A screw in the middle of a spectrophotometer's wavelength knob needs a cover that shows the knob's position and comes off for service without damage. The knob has a round recess, 36.1 mm across and 3 mm deep; its floor is the datum. The screw's head, 5.6 mm across, stands 0.8 mm above that floor. Three slots through the floor, 6.6 mm wide and 120 degrees apart, reach from 16.05 mm radius to the recess's full radius of 18.05 mm. Below them the wall keeps that radius until 5.6 mm down, then opens to 18.55 mm at 6.2 mm down, with free depth to 14 mm. Fingers touch the cover all day, and it is wiped with 70 % ethanol. Some 3,000 a year are needed.

A snap fit needs no glue or second screw and can be opened again. Three tongues, 8 mm long and 6 mm wide but for one of 4 mm, pass through the slots, and their barbs spring out under the wall's edge. Each barb reaches 18.45 mm radius, so it bends in by 0.4 mm on the way. With 1.2 mm at the root, the strain is about 1.5 x 1.2 x 0.4 / 6.1² = 1.9 %, which ABS should take for occasional removal. The barbs' upper faces slope, so a pull releases them.

The disc is 36 mm across and 3 mm thick, flush with the knob's top. Its underside is hollowed by 1.4 mm, which clears the screw's head by 0.6 mm. A notch 3 mm wide in the rim takes a blade to prise it out. The pointer is a groove 12 x 1 mm, 0.3 mm deep, moulded in so that wiping can't remove it. It runs from the middle to one side only: a groove right across would look the same after half a turn, while the knob turns through 305 degrees. Three equal tongues would let the cover go back in three ways, so the one opposite the notch is 4 mm wide. The knob's designer is asked to narrow its slot, the one opposite the flat in the knob's bore, to 4.6 mm, which keeps the 6 mm tongues out. Until that is done, the cover fits but can still go back wrongly.

CAD program (build123d, mm):

```python
"""Knob cap."""

from math import radians, tan
from build123d import *

def rise(run, angle):
    return run * tan(radians(angle))


UP, DOWN = (Align.CENTER, Align.CENTER, Align.MIN), (Align.CENTER, Align.CENTER, Align.MAX)
DRAFT, RIB_DRAFT = 1, 0.6
CAP_D = 36
CAP_H = 3
TONGUES, TONGUE_W, TONGUE_T, TONGUE_L, BARB, BARB_Z = (30, 150, 270), (6, 6, 4), 1.1, 8, 0.45, -6.1  # the narrow tongue lets the cap go in one way only, once its slot in the knob is narrowed to 4.6


def pad(w, d, r, z0, z1, draft=DRAFT):
    """A block from z0 to z1 that narrows by its draft on the way."""
    with BuildPart() as part:
        with BuildSketch(Plane((0, 0, z0), (1, 0, 0), (0, 0, z1 - z0))):
            RectangleRounded(w, d, r) if r else Rectangle(w, d)
        extrude(amount=abs(z1 - z0), taper=draft)
    return part.part


def post(d, z0, z1, draft=RIB_DRAFT):
    """A round boss or core pin from its root at z0 to its tip at z1, where it is d across."""
    return Solid.make_cone(d / 2 + rise(abs(z1 - z0), draft), d / 2, abs(z1 - z0), Plane((0, 0, z0), (1, 0, 0), (0, 0, z1 - z0)))


def turned(*outline):
    """The outline, as radius and z, turned about the z axis."""
    with BuildPart() as part:
        with BuildSketch(Plane.XZ):
            Polygon(*outline, align=None)
        revolve(axis=Axis.Z)
    return part.part


def at_tongues(widths, *outline):
    """The outline, as radius and z, turned about the axis and kept over its own width at each of the cap's tongues."""
    heights = [z for _, z in outline]
    tongues = [turned(*outline) & Pos(CAP_D / 2, 0) * pad(12, width, 0, max(heights), min(heights)) for width in widths]
    return [tongue.moved(Rot(Z=angle)) for angle, tongue in zip(TONGUES, tongues)]


r = CAP_D / 2
with BuildPart() as cap:
    Cone(r, r - rise(CAP_H, DRAFT), CAP_H, align=UP)
    add(post(2 * (r - TONGUE_T - 0.4), 0, 1.4, DRAFT), mode=Mode.SUBTRACT)
    add(at_tongues(TONGUE_W, (r - TONGUE_T - 0.1, 0), (r - TONGUE_T, -TONGUE_L), (r - 0.2, -TONGUE_L), (r + BARB, BARB_Z - 0.2), (r + BARB, BARB_Z), (r + 0.06, BARB_Z + 0.5), (r, 0)))
    with Locations((0, 0, CAP_H)):
        Box(12, 1, 0.3, align=(Align.MIN, Align.CENTER, Align.MAX), mode=Mode.SUBTRACT)  # pointer line, from the middle to one side only
    with Locations((0, CAP_D / 2)):
        Box(3, 4.4, CAP_H, align=UP, mode=Mode.SUBTRACT)  # a blade prises it out here

result = cap.part
```
